A two-gripper tool hangs from a collaborative arm by this plate. Measured from the centre of the arm's face, the arm offers a 63 mm round face with a 31.5 mm centring recess, four M6 threads on a 50 mm circle at 45 degrees to the axes, and a 6 mm dowel at (0, -25). The tool's hub lies below with a top face of 107 x 31 mm; it has M5 threads at (±48.2, ±9.6), 3 mm dowels at (±48.2, 0), and under each of the arm's four screws a 13 mm recess, 6.5 mm deep, for the screw's head. The plate is bolted to the arm first, and the hub's screws are then driven from the arm's side. In quick moves the tool pulls with 95 N and bends the joint with 10 N m in any direction. The cell stands indoors in coolant mist, and 150 are needed a year.

Two bolt patterns have to fit in one thin plate, with the hub's screws clear of the arm. The outline is therefore a 63 mm disc crossed by a 108 x 31 mm bar, blended at R12, whose ears carry those screws.

Bent along the bar, an ear carries 10 N m/96.4 mm plus half of 95 N, about 151 N, 30.5 mm outside the arm's screws. There the plate is 52 mm wide less two 6.6 mm holes: 151 x 30.5/104 = 44 MPa. Bent across it, 5 N m twists each ear: 5000/165 = 30 MPa in shear. Both are low for 6061-T6, so 4 mm is enough.

A pilot of 31.48 mm, 6 high with a 0.5 chamfer, centres the plate, and a 6.02 mm hole takes the arm's dowel. The 3.02 mm holes for the hub's dowels have their lead-in on the underside, where those pins enter. Pilot, outline and holes are milled in one set-up, which keeps both patterns true to each other; the back is then faced. Anodising protects it from coolant.

The part in build123d (millimetres):

```python
"""Flange plate."""

import math
from build123d import *

SLIP = 0.02
LEAD = 0.3  # lead-in chamfers
CLEAR = {2: 2.4, 3: 3.4, 4: 4.5, 5: 5.5, 6: 6.6}
FLANGE_D, FLANGE_T, FLANGE_L, FLANGE_BLEND = 63, 4, 108, 12
PILOT_D, PILOT_H, PILOT_LEAD = 31.48, 6, 0.5
BOLT_R, WRIST_DOWEL = 25, 6
ARM_BOLTS = [(BOLT_R * math.cos(math.radians(a)), BOLT_R * math.sin(math.radians(a))) for a in (45, 135, 225, 315)]
EAR_X, EAR_Y = 48.2, 9.6
EAR_SCREWS = [(i * EAR_X, j * EAR_Y) for i in (-1, 1) for j in (-1, 1)]
EAR_DOWELS = [(-EAR_X, 0), (EAR_X, 0)]
HUB_T = 31
UP = (Align.CENTER, Align.CENTER, Align.MIN)
FLIP = Rot(0, 180, 0)


def turned(*points):
    """A solid of revolution about z through (radius, z) points."""
    with BuildPart() as part:
        with BuildSketch(Plane.XZ):
            with BuildLine():
                Polyline(*points, close=True)
            make_face()
        revolve(axis=Axis.Z)
    return part.part


def stepped(*steps, lead=0):
    """A hole of (diameter, depth) steps, widest first."""
    r = steps[0][0] / 2
    points, top = [(0, 0), (r + lead, 0)], lead
    for d, depth in steps:
        points += [(d / 2, -top)] if top else []
        points += [(d / 2, -depth)]
        top = depth
    return turned(*points, (0, -top))


def sink(hole, places, face=Location(), turn=Location()):
    """Takes the hole out of the open part at each place on a face."""
    with Locations(*[face * Pos(*place) * turn for place in places]):
        add(hole, mode=Mode.SUBTRACT)


def flange_outline():
    with BuildSketch() as outline:
        Circle(FLANGE_D / 2)
        Rectangle(FLANGE_L, HUB_T)
        fillet([v for v in outline.vertices() if abs(v.X) < FLANGE_D / 2], FLANGE_BLEND)
    return outline.sketch


with BuildPart() as plate:
    extrude(flange_outline(), -FLANGE_T)
    Cylinder(PILOT_D / 2, PILOT_H, align=UP)
    chamfer(plate.edges().sort_by(Axis.Z)[-1], PILOT_LEAD)
    sink(stepped((CLEAR[6], FLANGE_T)), ARM_BOLTS)
    sink(stepped((WRIST_DOWEL + SLIP, FLANGE_T), lead=LEAD), [(0, -BOLT_R)])
    sink(stepped((CLEAR[5], FLANGE_T)), EAR_SCREWS)
    sink(stepped((3 + SLIP, FLANGE_T), lead=LEAD), EAR_DOWELS, Pos(0, 0, -FLANGE_T), FLIP)

result = plate.part
```
